On the foot of an industrial robot, seven push buttons let a trapped person be freed. This box stands between their front panel and the robot's foot. Dimensions run from the panel's centre.

- Panel: 160 × 66 mm, on a gasket; its four 6.6 mm holes are at x ±72, y ±19.
- The foot has M6 threads at the same four places, in a flat pad.
- Buttons and their nuts fill 108 × 44 mm and reach 30 mm behind the panel.
- One 8 mm lead leaves through an M16 cable gland at the centre of the back; the pad is open there. The gland's thread is 13 mm long.
- Oily, dusty shop, IP54; knocks from trucks and feet.
- 300 a year.

A deep, closed tray with two flat faces suits a sand casting in A356: no seams to seal, and walls that stand a knock. Front and back are milled, 65 mm apart.

The four panel screws run right through the box into the foot, so one set holds everything. They need solid metal, which is why the ends are 16 mm thick while the long sides are 6. That leaves an opening of about 128 × 54 mm, clear of the button nuts.

The floor is 6 mm thick, so the room inside is 59 mm deep. Buttons take 30 of it and the gland's end 7, which leaves over 20 mm for the lead to turn. The gland has a plain 17 mm hole and its own nut, so the floor needs no thread. The sides have 1.1° of draft.

The model, in FreeCAD:

```python
"""Button box."""

import math

import FreeCAD as App
import Part
from FreeCAD import Vector


def polar(radius, angle, centre=(0, 0), z=0):
    return Vector(centre[0] + radius * math.cos(math.radians(angle)), centre[1] + radius * math.sin(math.radians(angle)), z)


DRAFT = 1.1
STOCK = 3
CLEARANCE = {6: 6.6}
PANEL_W = 160
PANEL_H = 66
PANEL_MID = 37
TERMINAL_H = 65
TERMINAL_WALL = 6
TERMINAL_END = 16
GLAND_AT = {16: (0, PANEL_MID)}


def oblong(x0, x1, y0, y1, corner, z, inset=0):
    """A rounded rectangle at height z, drawn in by inset."""
    centres = [(x1 - corner, y1 - corner), (x0 + corner, y1 - corner), (x0 + corner, y0 + corner), (x1 - corner, y0 + corner)]
    r = corner - inset
    edges = []
    for k, centre in enumerate(centres):
        start, end = 90 * k, 90 * k + 90
        edges.append(Part.Arc(polar(r, start, centre, z), polar(r, start + 45, centre, z), polar(r, end, centre, z)).toShape())
        edges.append(Part.LineSegment(polar(r, end, centre, z), polar(r, end, centres[(k + 1) % 4], z)).toShape())
    return Part.Wire(edges)


CONNECTOR_SCREWS = [(x, z) for x in (-72, 72) for z in (PANEL_MID - 19, PANEL_MID + 19)]


def panel_outline(ends, sides, z, inset=0):
    return oblong(ends - PANEL_W / 2, PANEL_W / 2 - ends, PANEL_MID + sides - PANEL_H / 2, PANEL_MID + PANEL_H / 2 - sides, 6, z, inset)


def make_button_box():
    """From its back, along z; the panel's centre lies at x = 0, y = PANEL_MID."""
    rim = TERMINAL_H + STOCK
    slope = math.tan(math.radians(DRAFT))

    # The casting's draft starts at -STOCK; its back and rim are faced to 0 and TERMINAL_H
    outside = Part.makeLoft([panel_outline(-1.5, -1.5, z, (z + STOCK) * slope) for z in (0, TERMINAL_H)], True, True)

    # The cavity narrows from the rim to its floor, which has a rounded edge
    cavity = Part.makeLoft([panel_outline(TERMINAL_END, TERMINAL_WALL, z, (rim - z) * slope) for z in (TERMINAL_WALL, rim)], True, True)
    floor_edges = [e for e in cavity.Edges if abs(e.CenterOfMass.z - TERMINAL_WALL) < 0.01]
    cavity = cavity.makeFillet(2, floor_edges)

    gland = Part.makeCylinder((16 + 1) / 2, TERMINAL_WALL + 2, Vector(*GLAND_AT[16], -1))
    screws = [Part.makeCylinder(CLEARANCE[6] / 2, TERMINAL_H + 2, Vector(x, y, -1)) for x, y in CONNECTOR_SCREWS]
    return outside.cut([cavity, gland, *screws])


result = make_button_box()
Part.show(result)
```
